Small pinion for a servo's second reduction, 50,000 a year. It runs free at 3,000 rpm on a fixed, hardened 1.5 mm pin, with grease.

Heights are from the gearbox deck. It stands on a plastic boss at z -0.7, and another gear, turning slower on the same pin, rests on its upper end at z 2.4. It drives a glass-filled nylon wheel at 9.45 mm centres: 53 teeth, module 0.3, 25 degrees, shift -0.15, z 0.6 to 2.1, for a reduction of 5.3:1. The tooth force is 12 N at stall.

A plastic wheel will be moulded round its lower end, from z -0.7 to 0.3, and brings in 0.019 N m. That joint must not slip. The mould has to shut against a clean shoulder at z 0.3.

Ten teeth of module 0.3 leave only 0.4 mm between tooth root and bore. With 12 N on a tooth, that is too thin for a plastic moulding, so I use free-cutting brass. It also runs well on a hardened pin.

The blank is turned and bored from bar, and the teeth are hobbed along its whole 3.1 mm length. The lowest 1 mm is then turned down from 3.7 to 3.1 mm. What is left of the teeth there, about 0.4 mm high, keys the moulded wheel, so no knurl or flat is needed. The step between the two diameters gives the mould its shoulder, and a toothed pocket in the mould closes the gaps between the teeth.

The bore is 1.55 mm, for a free fit on the pin, with a lead-in at the lower end. The flat end faces carry the thrust of boss and upper gear.

The part in CadQuery (millimetres):

```python
"""First pinion."""

import math
import cadquery as cq

COVER_H = 13.8
PRESSURE_ANGLE = 25
# module, count, shift, thinning, addendum, dedendum, root
PINION_2 = (0.3, 10, 0.15, 0.01, 1, 1.25, 0.25)  # brass: in gear 1
WHEEL_1_Z = (-0.7, 0.3)
GEAR_1_TOP = 2.4
STUB_D = 3.1  # the teeth of gear 1's pinion are turned down to stubs, which key the wheel that is moulded round them
BRASS_BORE = 1.55
RELIEF = 0.2


def polar(radius, angle):
    return radius * math.cos(angle), radius * math.sin(angle)


def turned(*points):
    """The half section through (radius, height) points, revolved about Z."""
    return cq.Workplane("XZ").polyline(points).close().revolve(360, (0, 0, 0), (0, 1, 0))


def tooth_outline(teeth, z, phase=0):
    """Involute teeth with round roots at height z; the first tooth stands phase pitches from +X."""
    module, count, shift, thinning, addendum, dedendum, root = teeth
    pitch_r, alpha, step = module * count / 2, math.radians(PRESSURE_ANGLE), 2 * math.pi / count
    base_r, tip_r, root_r = pitch_r * math.cos(alpha), pitch_r + module * (addendum + shift), pitch_r - module * (dedendum - shift)
    on_base = (math.pi / 2 + 2 * shift * math.tan(alpha) - thinning / module) / count + math.tan(alpha) - alpha
    foot, tip = (math.sqrt((r / base_r) ** 2 - 1) for r in (max(base_r, root_r + root * module), tip_r))
    parts = 4 if count < 30 else 2  # a flank is two arcs where it curves much, else one
    rolls = [math.sqrt(foot**2 + (tip**2 - foot**2) * (k / parts) ** 1.3) for k in range(parts + 1)]
    flank = [(base_r * math.hypot(1, roll), on_base - roll + math.atan(roll)) for roll in rolls]
    stations = [*[(r, -a) for r, a in flank], (tip_r, 0), *flank[::-1], (root_r, step / 2), (flank[0][0], step - flank[0][1])]
    start_r, start_a = stations[0]
    outline = cq.Workplane("XY", origin=(0, 0, z)).moveTo(*polar(start_r, phase * step + start_a))
    for k in range(count):
        points = [polar(r, (k + phase) * step + a) for r, a in stations]
        for i in range(1, len(points) - 1, 2):
            outline = outline.threePointArc(points[i], points[i + 1])
    return outline.close()


def gear_bore(d, z):
    """The bore of a gear, with a lead-in for the pin in its face at height z, which looks down."""
    return turned((0, z), (d / 2 + RELIEF, z), (d / 2, z + RELIEF), (d / 2, COVER_H), (0, COVER_H))


stub_ring = (
    cq.Workplane("XY", origin=(0, 0, WHEEL_1_Z[0]))
    .circle(STUB_D)
    .circle(STUB_D / 2)
    .extrude(WHEEL_1_Z[1] - WHEEL_1_Z[0])
)

result = (
    tooth_outline(PINION_2, WHEEL_1_Z[0])
    .extrude(GEAR_1_TOP - WHEEL_1_Z[0])
    .cut(stub_ring)
    .cut(gear_bore(BRASS_BORE, WHEEL_1_Z[0]))
)
```
